- Carries a side brush of a cleaning robot and turns it by belt, at 120 rpm.
- Datum: the brush's upright axis, heights from the top of a fixed ABS sleeve.
- Sleeve: bore 6.45 at the top, narrowing downward by 0.6° per side, ending at −18.8. The part goes in from above.
- Belt: round rubber, 1.2 thick, centre at +2.7, pulling with up to 3 N. Its driver has a pitch radius of 4.5 and turns at 200 rpm.
- Brush hub, fitted from below: square socket 4.4 wide, from −19.2 to −27, and a 2.2 screw that enters 5 mm from below.
- A fixed post, at its tip a cross 6.5 wide, ends at +5.8 over the axis and takes the push of the screwdriver.
- Torque up to 7 mN m. Dust and hair from below.
- Two per robot, 400,000 a year.

Speeds set the belt's pitch radius: 4.5 × 200/120 = 7.5. The flanges go out to 10.5, so a belt that wanders stays in its groove.

Pulley and shaft are one acetal moulding, which runs in the ABS sleeve with no bearing or pressed joint. The stem is 6.2 across at the top and tapers with the sleeve, so the play stays near 0.12 per side all the way down. That long guide takes the belt's pull, which acts only 2.7 above the sleeve.

Below the sleeve the stem becomes a 4.2 square that drives the brush hub, with a pilot hole 7.5 deep for its screw. The pulley's top lies at 5.2, so it lifts only about 0.6 before the post backs it.

A solid stem would sink and bend as it cooled, so it is cored from above to a wall of about 1.5. The pulley is hollowed too, leaving four spokes. Two slides form the groove; the rest is a straight pull.

The model, in CadQuery:

```python
"""Pulley. Origin on the floor, under the brush's axis; the sleeve's top, the brief's datum, lies at SLEEVE_Z."""

from math import radians, tan
import cadquery as cq

WALL = 1.8
DRAFT, CORE_DRAFT = 1.0, 0.6
PLAY = 0.2
PILOT_D = 1.7
DRUM_Z = 19.0
SLEEVE_Z = 36.0
STEM_D = 6.2
STEM_SQUARE = 4.0
STEM_END_Z = 9.0
BELT_D = 1.2
BELT_Z = 38.7
PULLEY_D = 21.0
PULLEY_PITCH_R = 7.5
PULLEY_TOP = BELT_Z + 2.5


def spin(profile):
    """Revolves a (radius, height) outline about the upright axis."""
    return profile.close().revolve(360, (0, 0, 0), (0, 1, 0))


def pilot(z0, z1, d=PILOT_D):
    """Cored hole for a thread-forming screw, with a lead-in."""
    mouth = d / 2 + 0.03
    return spin(
        cq.Workplane("XZ").polyline([
            (0, z0),
            (mouth + 0.25, z0),
            (mouth, z0 + 0.3),
            (mouth - (z1 - z0) * tan(radians(CORE_DRAFT)), z1),
            (0, z1),
        ])
    )


def stem(z):
    """The stem's radius at height z."""
    return STEM_D / 2 - (SLEEVE_Z - z) * tan(radians(CORE_DRAFT))


def make_pulley():
    r, z0, z1, neck = PULLEY_D / 2, SLEEVE_Z + 0.1, PULLEY_TOP, DRUM_Z - WALL - 0.3

    # Stem and grooved disc
    h = BELT_D / 2 + 0.03
    body = spin(
        cq.Workplane("XZ")
        .moveTo(0, neck)
        .lineTo(stem(neck) - 0.2, neck)
        .lineTo(stem(neck), neck + 0.3)
        .lineTo(stem(z0), z0)
        .lineTo(r, z0)
        .lineTo(r, BELT_Z - h - 0.25)
        .lineTo(PULLEY_PITCH_R, BELT_Z - h)
        .threePointArc((PULLEY_PITCH_R - BELT_D / 2, BELT_Z), (PULLEY_PITCH_R, BELT_Z + h))
        .lineTo(r, BELT_Z + h + 0.25)
        .lineTo(r, z1)
        .lineTo(0, z1)
    )

    # Stepped pockets in the top, parted by four drafted ribs
    step, floor = z1 - 0.7, z0 + 1.5
    slope = tan(radians(DRAFT))
    step_in, floor_in = (z1 - step) * slope, (z1 - floor) * slope
    outer_r, inner_r = (PULLEY_D - 6) / 2, (2 * PULLEY_PITCH_R - 3.4) / 2
    pockets = spin(
        cq.Workplane("XZ").polyline([
            (STEM_D / 2, z1),
            (outer_r, z1),
            (outer_r - step_in, step),
            (inner_r - step_in, step),
            (inner_r - floor_in, floor),
            (STEM_D / 2 + floor_in, floor),
        ])
    )
    rib = (
        cq.Workplane("XZ")
        .polyline([
            (-0.75 - floor_in, floor),
            (0.75 + floor_in, floor),
            (0.75, z1),
            (-0.75, z1),
        ])
        .close()
        .extrude(15, both=True)
    )
    pockets = pockets.cut(rib).cut(rib.rotate((0, 0, 0), (0, 0, 1), 90))
    body = body.cut(pockets)

    # Core down the stem
    core_end = neck + 2
    core = spin(
        cq.Workplane("XZ").polyline([
            (0, core_end),
            (1.6 - (z1 - core_end) * tan(radians(CORE_DRAFT)), core_end),
            (1.6, z1),
            (0, z1),
        ])
    )
    body = body.cut(core)

    # Square end with its screw hole
    side = STEM_SQUARE + PLAY
    square = (
        cq.Workplane("XY", origin=(0, 0, neck))
        .placeSketch(cq.Sketch().rect(side, side).vertices().fillet(0.7))
        .extrude(STEM_END_Z - neck, taper=CORE_DRAFT)
    )
    return body.union(square).cut(pilot(STEM_END_Z, STEM_END_Z + 7.5))


result = make_pulley()
```
